Inside a robot's triangular truss hangs a box of motor electronics. This part is its body; a flat lid closes the top and folds down over both open ends.

Datum: the lid's underside z = 0, x along the truss from the box's middle, y across.

- Hung by M5 screws from above at x = -95 and 85, y = ±63.
- Truss braces leave a half width of 45 mm at z = -50, and more above.
- Three drives, 42 (x) x 70 x 26 high, at x = -12, 32 and 76, each on two M4 at y = ±26. They shed heat through their base.
- A circuit board, 96 x 72, centred at x = -85, on four M3 standoffs at ±43, ±31 from its centre.
- Tips of M4 lid screws reach 1 mm below z = 0 at x = -138, -15 and 110, y = ±50.
- Dust and rain; 36 a year.

The box must be light, pass heat and narrow towards the bottom of a triangle. One piece of 1.5 mm 5052 sheet does this as a hat section with four bends; the alloy bends without cracking and resists rain.

The channel is 84 mm wide outside and 50 mm deep, which clears the braces by 3 mm a side and leaves a flat floor for the 70 mm drives and 72 mm board. At 300 mm long it holds them in a row, with room for cables at the ends. The drives sit directly on the floor, which spreads their heat.

The flanges reach out to y = ±70. They carry clinch nuts for the hanging screws, so the box can be fitted from above with one tool. The lid lies on the same flanges, and 4.5 mm holes take the tips of its screws. Open ends avoid corner welds, since the lid covers them.

CAD program (CadQuery, mm):

```python
"""Driver tray. Here z = 0 is the underside of its floor; the lid's underside, the brief's datum, lies at z = 50."""

import cadquery as cq


def corners(x, y):
    return [(x, y), (-x, y), (-x, -y), (x, -y)]


CLEAR = {3: 3.4, 4: 4.5, 5: 5.5, 6: 6.6, 8: 9, 10: 11}
BOX_LENGTH = 300
BOX_W = 84
BOX_H = 50
BOX_FLANGE = 70
SHEET = 1.5
BEND_R = 2
CLIP_Y = 63
BOX_CLIPS = [(x, y) for x in (-95, 85) for y in (-CLIP_Y, CLIP_Y)]
DRIVE_X = (-12, 32, 76)
DRIVE_SCREW = 26
LEG_BOARD_X = -85
LEG_BOARD_HOLES = corners(43, 31)
NUT_HOLE = 6.4
STANDOFF_HOLE = 4.2
HATCH_SCREWS = [(x, y) for x in (-138, -15, 110) for y in (-50, 50)]


def drive_screws():
    return [(x, s * DRIVE_SCREW) for x in DRIVE_X for s in (1, -1)]


def standoffs():
    return [(LEG_BOARD_X + x, y) for x, y in LEG_BOARD_HOLES]


def make_driver_tray():
    half = [
        (BOX_W / 2 - SHEET, SHEET),
        (BOX_W / 2 - SHEET, BOX_H),
        (BOX_FLANGE, BOX_H),
        (BOX_FLANGE, BOX_H - SHEET),
        (BOX_W / 2, BOX_H - SHEET),
        (BOX_W / 2, 0),
    ]
    tray = (
        cq.Workplane("YZ")
        .polyline(half + [(-y, z) for y, z in reversed(half)])
        .close()
        .extrude(BOX_LENGTH / 2, both=True)
    )
    # inside of the bends, then outside
    tray = (
        tray.edges("|X")
        .filter(lambda e: abs(e.Center().y) < BOX_FLANGE - 1 and SHEET / 2 < e.Center().z < BOX_H - SHEET / 2)
        .fillet(BEND_R)
    )
    tray = (
        tray.edges("|X and (<Z or >Z)")
        .filter(lambda e: abs(e.Center().y) < BOX_FLANGE - 1)
        .fillet(BEND_R + SHEET)
    )
    for d, spots in ((NUT_HOLE, BOX_CLIPS), (CLEAR[4], drive_screws() + HATCH_SCREWS), (STANDOFF_HOLE, standoffs())):
        tray = tray.cut(cq.Workplane("XY").pushPoints(spots).circle(d / 2).extrude(BOX_H))
    return tray


result = make_driver_tray()
```
